On top of a telescopic boom's outer tube, two plastic guide discs stand in 36 mm holes through the wall. They need something behind them that keeps them in, and that a dealer can take off to shim or replace them.

Set out from the midpoint between the discs, x along the tube: disc centres at x ±25, each with an M5 thread in its middle. The tube has M5 threads at x ±50, y ±16. Its top is flat for 60 mm across. A cylinder passes 12 mm above it, so heads count too.

The boom's weight rests on other pads; these two only steady the tube. Allow 1 kN outward on each. It works outdoors. One per machine, 150 a year.

A flat plate across both holes backs the discs and closes the tube against dirt. It is laser-cut from 5 mm S355 and painted.

It measures 120 × 56 mm, so it takes in all four screws and stays on the tube's 60 mm flat. With button heads the stack is 5 + 2.75 = 7.75 mm high, 4 mm clear of the cylinder.

Between the end screws the plate works as a beam. Each disc pushes 25 mm inside them: 1 kN × 25 mm over a section of (56 - 5.5) × 5² / 6 gives 119 MPa, a third of yield.

All six holes are 5.5 mm. Four take the screws into the tube. The two in the middle take a short screw into each disc, so the discs lift out with the cover and cannot drop into the boom.

CAD program (FreeCAD, mm):

```python
"""Pad cover."""

import FreeCAD as App
import Part
from FreeCAD import Vector

CLEAR = {3: 3.4, 4: 4.5, 5: 5.5, 6: 6.6, 8: 9, 10: 11, 12: 13.5, 16: 17.5}
PAD_PITCH = 50
COVER_SIZE, COVER_SCREWS = (120, 56, 5), [(x, y) for x in (-50, 50) for y in (-16, 16)]


def feet(x, y, pitch):
    return [(x - pitch / 2, y), (x + pitch / 2, y)]


def holes(d, *places):
    return [Part.makeCylinder(d / 2, COVER_SIZE[2], Vector(x, y, 0)) for x, y in places]


length, width, thickness = COVER_SIZE
plate = Part.makeBox(length, width, thickness, Vector(-length / 2, -width / 2, 0))
corners = [
    e for e in plate.Edges
    if abs(e.BoundBox.ZLength - thickness) < 0.01
]
plate = plate.makeFillet(5, corners)

result = plate.cut(holes(CLEAR[5], *COVER_SCREWS, *feet(0, 0, PAD_PITCH)))
Part.show(result)
```
